Everything on this portable vacuum pump hangs on this body; 4,000 a year.

Datum: shaft axis, y up; front face, z forward.

- In front, the pump block: M6 at (±24, 42) and (±32, −35), 6 mm dowels at (±41, −14), 14 mm inlet at (−37, 22) with a 17×2 O-ring.
- Round it, the oil casing at 0.5 bar: M6 at (±58, 85) and (±58, −66), O-ring line 124×161 centred at y 10.
- Motor flange at z −72: M6 at (±28, 86) and (±28, −72), 8 mm sleeves at (−28, 86) and (28, −72).
- Base at y −81: M6 at x ±28, z −9 and −42.
- M27×1.5 ports with 30×2 O-rings at z −22: top (±37, 95), sides (±67, 65). Left pair: inlet, 0.0005 mbar; right pair: casing exhaust.
- Shaft seal 15×26×7, changed from behind.
- Handle, 250 N: legs beyond x ±49, hooked inward, 37 mm lift.
- Fan behind draws air from below.
- Coupling hub on the pump shaft, inside: its M5 set screw, at x 0, z −27, is tightened from below through the air inlet.

This body keeps vacuum on the left, exhaust on the right and oil in front, and the whole pump is lifted by it. It is too hollow to mill from solid, and 4,000 a year pay for a die. So it is cast in A380, milled on its joint faces and painted. Cast pores would leak at 0.0005 mbar, so it is resin-sealed and leak-tested after milling.

- **Shell:** open toward the motor, with outer walls about 4 to 5 mm thick and a 6 mm front. Slots in the floor let in the fan's air.
- **Gas:** on each side the top and side openings meet in one chamber, so a line can go to either. The left chamber leads down to the 14 mm inlet, the right one forward through an 18 mm hole. A recess in the front keeps the metal round them even.
- **Shaft seal:** its seat opens to the rear, so the block can stay on.
- **Handle:** notches in the rear corners guide the legs. The hooks stop under the top wall, with 250 / 2 = 125 N on each.

The model, in CadQuery:

```python
"""Central housing."""

from math import radians, tan
import cadquery as cq


class Holes:
    def __init__(self, kind, d, depth, points, level, out="+Z", pitch=0):
        self.kind, self.d, self.depth, self.points = kind, d, depth, points
        self.level, self.out, self.pitch = level, out, pitch


WAYS = {"+X": (1, 0, 0), "-X": (-1, 0, 0), "+Y": (0, 1, 0), "-Y": (0, -1, 0), "+Z": (0, 0, 1), "-Z": (0, 0, -1)}
COARSE = {4: 0.7, 5: 0.8, 6: 1, 8: 1.25}
RING_W, RING_DEPTH, PORT_RING, DUCT_RING = 2.5, 1.5, 30, 17  # grooves that squeeze a cord of 2 by 25%
SEAT_LEAD = 0.8
SEAT_ANGLE = 30
HALF = 67
TOP = 95
TIES = [(-24, 42), (24, 42), (32, -35), (-32, -35)]
DOWELS = [(-41, -14), (41, -14)]
DOWEL_SEAT = 6
PORT_X = 37
INLET = (-PORT_X, 22)
CASING_BOTTOM = -75
CASING_SCREWS = [(-58, 85), (58, 85), (58, -66), (-58, -66)]
ROOM_Y = (TOP + CASING_BOTTOM) / 2
LAND_W, LAND_H, LAND_R = 124, 161, 31  # the line of an O-ring 162 x 2
HOUSING_L, HOUSING_BOTTOM, HOUSING_WALL, HOUSING_FACE = 72, -81, 4, 6
BULGE, LEAN, FLARE_Z, FLARE_IN = 80.5, 6.5, -38, 12.5
PORT_Z, SIDE_PORT_Y, SPOT = -22, 65, 0.5
PORT_M, PORT_PITCH, PORT_THREAD_L, CHAMBER_D, DUCT_D = 27, 1.5, 11, 25, 14
KF_D = 40
SEAL_D = 26
SEAL_SINK = 7.5
SEAL_BOSS = 12
RAIL_X = 28
FLANGE_SCREWS = [(-RAIL_X, 86), (RAIL_X, 86), (RAIL_X, -72), (-RAIL_X, -72)]
SLEEVES, SLEEVE_D, SLEEVE_L = FLANGE_SCREWS[::2], 8, 12  # hollow dowels that centre the motor flange
BASE_SCREWS = [(x, y) for x in (-RAIL_X, RAIL_X) for y in (9, 42)]
HANDLE_T = 13.4
HANDLE_GAP = 49
HANDLE_REST = 78
HANDLE_PLAY = 0.3


def shifted(points, by):
    return [(x + by[0], y + by[1]) for x, y in points]


def port_holes(points, level, out):
    """Spot face, O-ring groove and thread of a port."""
    return [Holes("flat", KF_D + 1, SPOT, points, level, out), Holes("ring", PORT_RING + 2 * RING_W, SPOT + RING_DEPTH, points, level, out),
            Holes("tap", PORT_M, PORT_THREAD_L + 3, points, level, out, PORT_PITCH)]


HOUSING_CUTS = [Holes("tap", 6, 13.5, CASING_SCREWS + TIES, 0), Holes("ream", 6, DOWEL_SEAT, DOWELS, 0),
                Holes("drill", 18, SEAL_BOSS - SEAL_SINK + 1, [(0, 0)], 0), Holes("seat", SEAL_D, SEAL_SINK, [(0, 0)], -SEAL_BOSS, "-Z"),
                Holes("ream", SLEEVE_D, SLEEVE_L / 2, SLEEVES, -HOUSING_L, "-Z"),
                Holes("drill", DUCT_D, -PORT_Z, [INLET], 0), Holes("drill", 18, -PORT_Z, [(PORT_X, SIDE_PORT_Y)], 0),
                Holes("ring", DUCT_RING + 2 * RING_W, RING_DEPTH, [INLET], 0), Holes("tap", 6, 21, FLANGE_SCREWS, -HOUSING_L, "-Z"),
                Holes("tap", 6, 18, [(x, -y) for x, y in BASE_SCREWS], HOUSING_BOTTOM, "-Y"),
                *port_holes([(-PORT_X, PORT_Z), (PORT_X, PORT_Z)], TOP, "+Y"),
                *port_holes([(SIDE_PORT_Y, PORT_Z)], HALF, "+X"), *port_holes([(SIDE_PORT_Y, PORT_Z)], -HALF, "-X"),
                *[h for level, out in ((HALF, "+X"), (-HALF, "-X"))
                  for h in (Holes("flat", 10, 1, [(38, PORT_Z)], level, out), Holes("tap", 5, 7, [(38, PORT_Z)], level, out))]]


def spot(point, level, out):
    """A point of a face, in space."""
    k = "XYZ".index(out[1])
    return cq.Vector(*point[:k], level, *point[k:])


def pilot(h):
    """Diameter and depth of the hole that is drilled first."""
    pitch = h.pitch or COARSE.get(h.d, 0)
    return {"tap": (round(h.d - pitch, 2), h.depth + 2 * pitch), "ream": (h.d - 0.2, h.depth + 1)}.get(h.kind, (h.d, h.depth))


def machine(body, cuts):
    """Cuts holes and grooves into a body."""
    for c in cuts:
        face = cq.Workplane(cq.Plane(spot((0, 0), c.level, c.out), normal=WAYS[c.out]))
        spots = [spot(p, c.level, c.out) for p in c.points]
        at = face.pushPoints([face.plane.toLocalCoords(s) for s in spots])
        if c.kind == "ring":
            body = body.cut(at.circle(c.d / 2).extrude(-c.depth).cut(at.circle(c.d / 2 - RING_W).extrude(-c.depth)))
        else:
            for d, depth in sorted({(c.d, c.depth), pilot(c)}):
                body = body.cut(at.circle(d / 2).extrude(-depth))
        if c.kind == "seat":
            mouth = c.d / 2 + SEAT_LEAD * tan(radians(SEAT_ANGLE))
            for s in spots:
                body = body.cut(cq.Workplane(obj=cq.Solid.makeCone(mouth, c.d / 2, SEAT_LEAD, s, face.plane.zDir * -1)))
    return body


def rounded(w, h, r):
    return cq.Sketch().rect(w, h).vertices().fillet(r)


def placed(body, places, z0, z1, edge, plane):
    """Copies of a body that stands on z = 0, led from z0 toward z1 of a plane, the far edge rounded."""
    if edge:
        body = body.faces(">Z").edges().fillet(edge)
    base = cq.Plane.named(plane)
    way = base.zDir * (1 if z1 > z0 else -1)
    solids = [body.val().moved(cq.Location(cq.Plane(base.toWorldCoords((x, y, z0)), base.xDir, way))) for x, y in places]
    return cq.Workplane(obj=cq.Compound.makeCompound(solids))


def drafted_discs(d, places, z0, z1, angle, edge=0, plane="XY"):
    """Discs drawn from z0 to z1, narrowing by the draft angle."""
    length = abs(z1 - z0)
    cone = cq.Solid.makeCone(d / 2, d / 2 - length * tan(radians(angle)), length)
    return placed(cq.Workplane(obj=cone), places, z0, z1, edge, plane)


def drafted_pads(w, h, r, places, z0, z1, angle, edge=0, plane="XY"):
    """Rounded rectangles drawn from z0 to z1, narrowing by the draft angle."""
    length = abs(z1 - z0)
    inset = length * tan(radians(angle))
    far = rounded(w - 2 * inset, h - 2 * inset, r - inset).moved(cq.Location((0, 0, length)))
    pad = cq.Workplane().placeSketch(rounded(w, h, r), far).loft(ruled=True)
    return placed(pad, places, z0, z1, edge, plane)


def barrel_side(half, bottom, top, r, crown=150):
    """The right side of an outline that leans in above and below its widest line."""
    inner = HALF - 15
    side = [(half - abs(y) * tan(radians(LEAN)), y) for y in (bottom, 0, top)]
    points = [cq.Vector(x, y, -HOUSING_L) for x, y in [(inner, bottom), *side, (inner, top)]]
    face = cq.Face.makeFromWires(cq.Wire.makePolygon(points, close=True))
    face = face.fillet2D(r, [v for v in face.Vertices() if v.X > inner + 1 and abs(v.Y) > 1])
    return face.fillet2D(crown, [v for v in face.Vertices() if v.X > inner + 1 and abs(v.Y) < 1])


def housing_body(inset):
    """The box with its two flares toward the motor; with an inset, the room in it."""
    size = 2 * (HALF - inset), TOP - HOUSING_BOTTOM - 2 * inset, 10 - inset
    middle = (TOP + HOUSING_BOTTOM) / 2
    if inset:
        body = drafted_pads(*size, [(0, middle)], -HOUSING_L, -HOUSING_FACE, 1.1, 1.5)
    else:
        body = cq.Workplane(origin=(0, middle, 0)).placeSketch(rounded(*size)).extrude(-HOUSING_L)
    side = barrel_side(BULGE - inset, HOUSING_BOTTOM + 1.5 * inset + 0.5, TOP - 1.5 * inset - 0.5, 13)
    run = cq.Vector(-FLARE_IN, 0, HOUSING_L + FLARE_Z) * 1.2
    flare = cq.Workplane(obj=cq.Solid.extrudeLinear(side, run))
    return body.union(flare).union(flare.mirror("YZ"))


def housing_cores():
    # The cored openings, by the side that they open to
    tops, duct, side = [(-PORT_X, PORT_Z), (PORT_X, PORT_Z)], (INLET[0], PORT_Z), (SIDE_PORT_Y, PORT_Z)
    above = [drafted_discs(CHAMBER_D, tops, -TOP - 1, -52, 1.5, 6, "XZ"),
             drafted_discs(DUCT_D + 1.5, [duct], -56, 8 - INLET[1], 1.2, 5, "XZ")]
    below = [drafted_pads(8.5, 42, 4, [(-12, -42), (0, -42), (12, -42)], 1 - HOUSING_BOTTOM, -HOUSING_BOTTOM - 6, 4, plane="XZ"),  # the fan's air inlet
             drafted_pads(6, 20, 2.5, [(-RAIL_X, -25.5), (RAIL_X, -25.5)], 1 - HOUSING_BOTTOM, -HOUSING_BOTTOM - 11, 4, plane="XZ")]
    sides = [drafted_discs(CHAMBER_D - 3, [side], way * (HALF + 1), way * (PORT_X + 2), 2, plane="YZ") for way in (1, -1)]
    # leaves an even wall round the ducts
    recess = (
        drafted_pads(123, 41, 4, [(0, 69)], 1, -18, 2.5)
        .intersect(drafted_pads(LAND_W - 5, LAND_H - 5, LAND_R - 2.5, [(0, ROOM_Y)], 1, -18, 2.5))
        .union(drafted_pads(15, 30, 3, [(INLET[0] - 0.5, 49.6)], 1, -18, 2.5))
        .cut(cq.Workplane("XZ").workplane(offset=-47).pushPoints(tops).circle((CHAMBER_D + 7.5) / 2).extrude(-50))
        .cut(cq.Workplane("XZ").pushPoints([duct]).circle((DUCT_D + 8) / 2).extrude(-50))
    )
    for way in (1, -1):
        recess = recess.cut(cq.Workplane("YZ").workplane(offset=way * PORT_X).pushPoints([side]).circle((CHAMBER_D + 7) / 2).extrude(way * HALF))
    corners = drafted_discs(4.8, [(way * x, y) for way in (1, -1) for x, y in ((61, 78), (51, 89))], 1, -11, 2.5)  # outside the O-ring's land
    return [*above, *below, *sides, recess, corners]


def housing_casting():
    room = (
        housing_body(HOUSING_WALL)
        .cut(drafted_discs(14, TIES, -1, -21, 2, 2))
        .cut(drafted_discs(13, DOWELS, -1, -12, 3, 2))
        .cut(drafted_discs(SEAL_D + 10, [(0, 0)], -1, -SEAL_BOSS, 3, 2))
        .cut(drafted_pads(24, 13, 6, [(1.1 * x, y) for x, y in CASING_SCREWS[2:]], -1, -21, 2, 2))
        .cut(drafted_pads(3 * HALF, 60, 5, [(0, 74.5)], -1, -21.5, 2, 2))
        .union(drafted_discs(7, shifted(CASING_SCREWS[:2], (0, 1)), -22, -19, 3))
        .cut(drafted_pads(35, 75, 17, [(-PORT_X, 83), (PORT_X, 83)], -1, -39, 1.5, 15))
        .cut(drafted_pads(64, 34, 16.5, [(-55, SIDE_PORT_Y + 0.5), (55, SIDE_PORT_Y + 0.5)], -1, -38.5, 1.5, 14))
        .cut(drafted_pads(23, 60, 11, [(INLET[0], INLET[1] + 17)], -1, -33, 1.5, 9))
        .cut(drafted_pads(14, 24, 6.9, [(x, y + (5 if y > 0 else -5)) for x, y in FLANGE_SCREWS], -1, -HOUSING_L - 1, 1.1))
    )
    body = housing_body(0).cut(room)
    for core in housing_cores():
        body = body.cut(core)
    body = body.cut(drafted_discs(SEAL_D - 0.8, [(0, 0)], -SEAL_BOSS, SEAL_SINK - 0.3 - SEAL_BOSS, 3))
    body = body.cut(drafted_discs(7.2, FLANGE_SCREWS, -HOUSING_L, 10 - HOUSING_L, 2.5))
    for pair, depth in ((FLANGE_SCREWS[:2], 32), (FLANGE_SCREWS[2:], 22)):
        body = body.cut(drafted_discs(4.9, pair, 10 - HOUSING_L, depth - HOUSING_L, 2))
    return body


NOTCH_X, NOTCH_L = HANDLE_GAP - HANDLE_PLAY, HANDLE_T + 2 * HANDLE_PLAY

notches = (
    cq.Workplane(origin=(0, HANDLE_REST + 15, -HOUSING_L))
    .rarray(2 * NOTCH_X + 40, 1, 2, 1)
    .box(40, 30, NOTCH_L, centered=(True, True, False))  # the handle's legs run here
)

result = machine(housing_casting().cut(notches), HOUSING_CUTS)
```
